Backbone of a wall printer's print unit, which weighs 4.1 kg and slides toward the wall; 300 a year.

Datum: the carriage's centre at the guide blocks' face, y toward the wall, z up, slide at zero.

- Guide blocks: y = −66 and 24, z = ±69, each with M3 threads at ±8, ±7.5, 3 mm deep.
- Drive nut: M4 threads at y = −72.5, z = ±8.
- Head plate: seats at y = 264, M3 screws at z = 0, ±60.
- Cover sheets: y = −138.5 and z = ±83, M3.
- Boards: M3 holes 80 × 46 about (−88, −52) and 104 × 46 about (106, −52).
- Bottle floor: M3 at y = −95 and 125, z = −14.5.
- Home switch: 8 mm, fixed on the carriage at (63, 36). It must see metal from −2 to 8 mm of travel, and none from there to 98.
- Tubes and leads cross at y = 185 to 200, z = −45 to 36.

Guide blocks, drive nut, boards, bottle floor, covers and head plate all screw to this plate, the last two to its edges. An M3 thread in the edge of 6 mm plate keeps 1.5 mm of metal on each side, so I take 6 mm 6061-T6. The size, 402.5 × 166 mm, follows from the covers and the head plate.

The home switch shapes the middle. A 15 mm web from y = 55 to 70 passes in front of it near home. Behind the web a window runs back to y = −50, so the switch sees nothing over the rest of the way. A second window ahead of the web saves weight. A third, 28 × 98 mm, lets tubes and leads through.

The guide blocks' screws sit in counterbores 2.5 mm deep. This leaves 3.5 mm under the head, so a 6 mm screw enters the 3 mm thread by 2.5 mm.

The laser cuts the blank. The mill then makes the holes and the front edge, because the head plate must seat square. The edge threads are tapped in a jig.

The part in CadQuery (millimetres):

```python
"""Slide plate. Backbone of the print unit; the covers screw to its edges, and the web between its two long windows trips the home switch."""

import cadquery as cq

SIDES = (-1, 1)
PITCH = {3: 0.5, 4: 0.7, 5: 0.8, 6: 1.0, 8: 1.25}
CLEAR = {3: 3.4, 4: 4.5, 5: 5.5, 6: 6.6, 8: 9.0}
COUNTERBORE = {3: 6.5, 4: 8.0, 5: 10.0, 6: 11.0}
CARRIAGE_T = 6
CARRIAGE_H = 166
TOP = CARRIAGE_H / 2
MINI_RAIL_Z = 69
MINI_BLOCK_Y = (-66, 24)
MINI_HOLES = (8, 7.5)
NUT_Y = -80
NUT_BLOCK_T = 15
NUT_BLOCK_SCREW = 8
SKIN = 1.5
SLIDE_SEAT = 2.5
UNIT_REAR = -140
UNIT_FRONT = 270
HEAD_PLATE_Y = UNIT_FRONT - CARRIAGE_T
EDGE_X = -CARRIAGE_T / 2
LID_SCREWS, BOTTOM_SCREWS, FLOOR_SCREWS, FLOOR_SCREW_Z = (-81, 55, 235), (-110, 70, 235), (-95, 125), -14.5
COVER_SCREW_Z = 45
HEAD_PLATE_SCREWS = (-60, 0, 60)
BOARD_EDGE = 4
Z_BOARD, Z_BOARD_AT = (88, 54), (-88, -52)
HEAD_BOARD, HEAD_BOARD_AT = (112, 54), (106, -52)


def corners(size, middle=(0, 0)):
    """A board's four fixing holes."""
    return [(middle[0] + a * (size[0] / 2 - BOARD_EDGE), middle[1] + b * (size[1] / 2 - BOARD_EDGE)) for a in SIDES for b in SIDES]


def tap(body, face, points, size, depth):
    """Blind threads; the tap drill goes three pitches further."""
    pitch = PITCH[size]
    return body.copyWorkplane(face).pushPoints(points).cboreHole(size - pitch, size, depth, depth + 3 * pitch)


def counterbore(body, face, points, size, depth):
    return body.copyWorkplane(face).pushPoints(points).cboreHole(CLEAR[size], COUNTERBORE[size], depth)


def panel(y0, y1, z0, z1, radius):
    """A plate with round corners, as thick as the carriage."""
    return (
        cq.Workplane("YZ", origin=(-CARRIAGE_T, (y0 + y1) / 2, (z0 + z1) / 2))
        .rect(y1 - y0, z1 - z0)
        .extrude(CARRIAGE_T)
        .edges("|X")
        .fillet(radius)
    )


def mini_block_screws():
    return [(y + a * MINI_HOLES[0], s * MINI_RAIL_Z + b * MINI_HOLES[1]) for s in SIDES for y in MINI_BLOCK_Y for a in SIDES for b in SIDES]


t, rear = CARRIAGE_T, UNIT_REAR + SKIN

# The side face holds (z, y)
side_face = cq.Workplane("ZY", origin=(-t, 0, 0))
top_edge = cq.Workplane("XY", origin=(EDGE_X, 0, TOP))
bottom_edge = cq.Workplane("YX", origin=(EDGE_X, 0, -TOP))
rear_edge = cq.Workplane("XZ", origin=(EDGE_X, rear, 0))
front_edge = cq.Workplane("ZX", origin=(EDGE_X, HEAD_PLATE_Y, 0))

piece = panel(rear, HEAD_PLATE_Y, -TOP, TOP, 0.5)
for window in ((-50, 55, -2, 48), (70, 160, -2, 48), (178, 206, -50, 48)):
    piece = piece.cut(panel(*window, 8))

piece = counterbore(piece, side_face, [(z, y) for y, z in mini_block_screws()], 3, SLIDE_SEAT)
piece = counterbore(piece, side_face, [(s * NUT_BLOCK_SCREW, NUT_Y + NUT_BLOCK_T / 2) for s in SIDES], 4, SLIDE_SEAT)

board_screws = corners(Z_BOARD, Z_BOARD_AT) + corners(HEAD_BOARD, HEAD_BOARD_AT)
floor_screws = [(y, FLOOR_SCREW_Z) for y in FLOOR_SCREWS]
piece = piece.copyWorkplane(side_face).pushPoints([(z, y) for y, z in board_screws + floor_screws]).hole(3)

piece = tap(piece, top_edge, [(0, y) for y in LID_SCREWS], 3, 7)
piece = tap(piece, bottom_edge, [(y, 0) for y in BOTTOM_SCREWS], 3, 7)
piece = tap(piece, rear_edge, [(0, s * COVER_SCREW_Z) for s in SIDES], 3, 7)
piece = tap(piece, front_edge, [(z, 0) for z in HEAD_PLATE_SCREWS], 3, 8)

result = piece
```
